The moving member of a pressure relief valve on a sealed oil tank. Take its underside, when shut, as z 0. A nitrile face, 30 mm across, is bonded there and rests on a seat with a 22 mm port. A spring, 14 mm inside and 16 mm outside, pushes down with 6 N, or 16 kPa on the port; your part's weight may add 1 kPa. The hood is aluminium. Its room is 39 mm wide, and its ceiling is at z 15.3. An 8 mm guide bore runs on from there to the hood's top at z 35.3. The valve must lift 5 mm and stop. For transport, a screwed cap holds it shut by pressing on it at z 42.3. Crews also lift it by hand from above the hood to let air out. Outdoors, with oil vapour inside; 600 a year.

Guide, stop, spring seat and hand grip all lie on one axis, so one turned piece does all four. Brass slides in the hood without rusting and cuts fast. But the hood is aluminium: where rain wets the guide, bare brass corrodes it, and the crust can jam the valve. So the piece is tin-plated all over, 8 µm thick, before the nitrile is bonded on; that takes less than 0.02 mm of the stem's 0.1 mm play.

The disc is 30 mm across, to back the whole seal, and 2.3 mm thick. The whole piece weighs about 34 g, which adds 0.9 kPa. In the 39 mm room it leaves a ring of 488 mm² for the blast, against the port's 380 mm². A 12 mm hub centres the spring. The hub ends at z 10.3, so it meets the ceiling after exactly 5 mm.

The stem is 7.9 mm in the 8 mm guide, loose enough not to stick, and 20 mm of guide keeps it upright. It ends at z 42.3, where the transport cap bears. Just above the hood a groove, 6 mm in diameter and 4 mm wide, gives fingers or a hook something to lift.

The model, in build123d:

```python
"""Relief disc. The solid's z 0 is its underside, as in the brief; the constants ending in _Z are heights above the tank's cover, with the underside at DISC_Z."""

from build123d import *

EDGE = 0.5
DISC_Z = 292.7
DISC_D = 30
DISC_T = 2.3
DISC_HUB = 12
DISC_GUIDE = 8
HOOD_CEILING_Z = 308
RELIEF_LIFT = 5
DISC_TOP_Z = 335
DISC_GRIP_D = 6
DISC_GRIP_Z = (329, 333)


def outline(points, plane=Plane.XZ):
    """A closed outline through (u, v) points; a third number rounds that corner."""
    with BuildSketch(plane) as sketch:
        with BuildLine():
            Polyline(*[p[:2] for p in points], close=True)
        make_face()
        for u, v, radius in [p for p in points if len(p) == 3]:
            fillet(sketch.vertices().sort_by_distance((u, v, 0))[0], radius)
    return sketch.sketch


# Brass, drawn without its 0.008 of tin plating, which keeps it from corroding the aluminium hood
# For transport a screwed cap presses on the stem's end; lifted by its groove, the disc lets air out
r, hub, stem, neck = DISC_D / 2, DISC_HUB / 2, DISC_GUIDE / 2 - 0.05, DISC_GRIP_D / 2
shoulder, low, high, top = [z - DISC_Z for z in (HOOD_CEILING_Z - RELIEF_LIFT, *DISC_GRIP_Z, DISC_TOP_Z)]
with BuildPart() as part:
    revolve(outline([(0, 0), (r, 0), (r, DISC_T - EDGE), (r - EDGE, DISC_T), (hub, DISC_T), (hub, shoulder - EDGE), (hub - EDGE, shoulder), (stem, shoulder),
                     (stem, low), (neck, low), (neck, high), (stem, high), (stem, top - EDGE), (stem - EDGE, top), (0, top)]), Axis.Z)

result = part.part
```
